Twelve times a year we need the support under a seam welder's lower slide, on which a hand-turned screw raises the wheel head. With the slide's axis as datum, the steel housing above has side walls 46.5 mm to the left and 42 mm to the right, and is open between them. An arm limits the room to 80 mm behind the axis, and its face, on which the housing is bolted, comes down to the level of the support's top from 60 to 80 mm behind the axis. The screw stands on the axis. Its collar, 40 mm across, rests on top of the support; its plain stem, 20 mm across and 29 mm long, turns in it; and an M16 locknut below must clamp it. The load is 7.5 kN downward, from weld force and the head's weight.

The housing is steel and the load is steady, so the support is an S235 plate welded across the housing's lower end. It is milled so that collar and locknut bear on parallel faces. One 20 mm hole guides the stem.

The plate measures 200 x 139 mm and ends 59 mm behind the axis, 1 mm in front of the arm's face. A plate that reached back to the arm, at 80 mm, would leave no gap: its rear edge would touch the arm and its top the lower edge of the arm's face, so a few tenths too much would keep the housing from seating. At 30 mm thick it is stiff over the 88.5 mm between the walls. Taken as a beam through the hole, beside which 119 mm remain, the stress is (7,500 × 88.5 / 4) / (119 × 30² / 6) = 9 MPa.

The collar bears on the ring between 20 and 40 mm, which is 942 mm². That gives 7,500 / 942 = 8 MPa, which plain steel takes without a hardened washer, as the screw is turned only for wheel wear.

The locknut does need a washer. Its bearing face, 22.5 mm across, overlaps the 20 mm hole by only 1.25 mm all round, which is 83 mm². Tightened with 100 N m, it pulls with about 100 / (0.2 × 0.016) = 31,000 N. On that ring alone this would be 370 MPa, and S235 yields at 235 MPa. So an M16 washer, 30 mm across, goes under the locknut; on its 393 mm² the pressure is 79 MPa. The same pull presses the collar on the plate, on top of the load: (31,000 + 7,500) / 942 = 41 MPa, which S235 bears too.

The model, in FreeCAD:

```python
"""Jack shelf, drawn upside down: z is the slide's axis and points down from the face that carries the collar; y points back."""

import FreeCAD as App
import Part
from FreeCAD import Vector

RAM_Y = 1000
SLIDE_FLANGE = 200
FLANGE_T = 20
END_T = 30
RAM = 80
ARM_Y = RAM_Y + RAM / 2 + 2 * FLANGE_T

front, back = -80, ARM_Y - RAM_Y - FLANGE_T - 1  # ends 1 in front of the arm's face, so that the housing seats
shelf = Part.makeBox(SLIDE_FLANGE, back - front, END_T, Vector(-SLIDE_FLANGE / 2, front, 0))
shelf = shelf.cut(Part.makeCylinder(20 / 2, END_T))  # the locknut bears on this face through an M16 washer

result = shelf
Part.show(result)
```
